The control head of a refrigerant cart weighs about 5 kg and stands on a sheet roof that is held only by its fold at the rear wall; this brace stiffens the right side of that corner and carries half of the head. From the inside corner of wall and roof, and from the cart's centreline, the 1.2 mm roof runs 110.8 mm forward, the head's two M6 bolts stand 195 mm out, 23.8 and 88.8 mm forward, with 10 mm hexagon heads below the roof that a spanner must reach, and a cable passes through a 20 mm hole 210 mm out and 55.8 mm forward. The operator presses keys on the head, and 2,000 carts are built a year.

Without a brace the roof is a springy shelf. Taken midway between the bolts, the head's weight would stress it little, 49 N × 56 mm / 115 mm³ = 24 MPa, but it would give each time a key is pressed. A web standing on edge under the roof stops that.

The brace is 1.9 mm DC01, laser-cut and folded. The web is 45 mm deep at the wall, where the bending is greatest, and tapers to 16 mm at its front end. It ends 107 mm from the wall and so reaches past both bolts, and its inner corner is cut back about 5 mm each way to clear the fold there.

The web stands 185 mm out, 10 mm inside the line of the bolts. Its two flanges, 20 mm wide, lie flat on wall and roof for spot welding. Both turn toward the centreline, which leaves the bolt heads and the cable free.

The part in build123d (millimetres):

```python
"""Right brace. The origin lies in the inside corner of wall and roof, at the web's outer face, 185 mm out from the cart's centreline; x points outward, y forward and z up."""

from build123d import *

DOWN = (0, 0, -1)
RIGHT = (1, 0, 0)
FLOOR_T = 1.9
ROOF_Y = 112
BRACE_H = 45
BRACE_FLANGE = 20


def outline(points, plane):
    """A closed sketch through corners (u, v) or (u, v, radius)."""
    with BuildSketch(plane) as section:
        Polygon(*(point[:2] for point in points), align=None)
        for u, v, radius in (point for point in points if len(point) == 3):
            fillet(section.vertices().sort_by_distance((u, v, 0))[0], radius)
    return section.sketch


def prism(points, plane, z0, z1, mode=Mode.ADD):
    extrude(outline(points, plane.offset(min(z0, z1))), abs(z1 - z0), dir=plane.z_dir, mode=mode)


def fold(points, t, plane, z0, z1):
    """Folded sheet. The points are the corners of one face, with the metal on their left; the inside radius is t, or a point's third number."""
    path = [Vector(*point[:2]) for point in points]
    lefts = [Vector(a.Y - b.Y, b.X - a.X).normalized() for a, b in zip(path, path[1:])]
    near, far = [], []
    for given, corner, a, b in zip(points, path, [lefts[0], *lefts], [*lefts, lefts[-1]]):
        opposite, turn = corner + (a + b) * (t / (1 + a.dot(b))), a.cross(b).Z
        inside = given[2] if len(given) == 3 else t
        near.append((corner.X, corner.Y, inside + t * (turn > 0))[: 3 if turn else 2])
        far.append((opposite.X, opposite.Y, inside + t * (turn < 0))[: 3 if turn else 2])
    prism(near + far[::-1], plane, z0, z1)


def make_left_brace():
    """Spot welded into the corner between wall and roof, it carries the head."""
    reach, root, toe = ROOF_Y - 5, 2 * FLOOR_T + 1, 16
    flange = [(BRACE_FLANGE, 0), (0, 0), (0, -toe)]
    with BuildPart() as brace:
        prism([(root, -root), (root, -BRACE_H), (toe, -BRACE_H), (reach, -toe), (reach, -root)], Plane.YZ, 0, FLOOR_T)
        fold(flange, FLOOR_T, Plane.XZ, -reach, -root - FLOOR_T)
        fold(flange, FLOOR_T, Plane((0, 0, 0), RIGHT, DOWN), root + FLOOR_T, BRACE_H)
    return brace.part


left = make_left_brace()
with BuildPart() as brace:
    add(left)
    mirror(about=Plane.YZ, mode=Mode.REPLACE)

result = brace.part
```
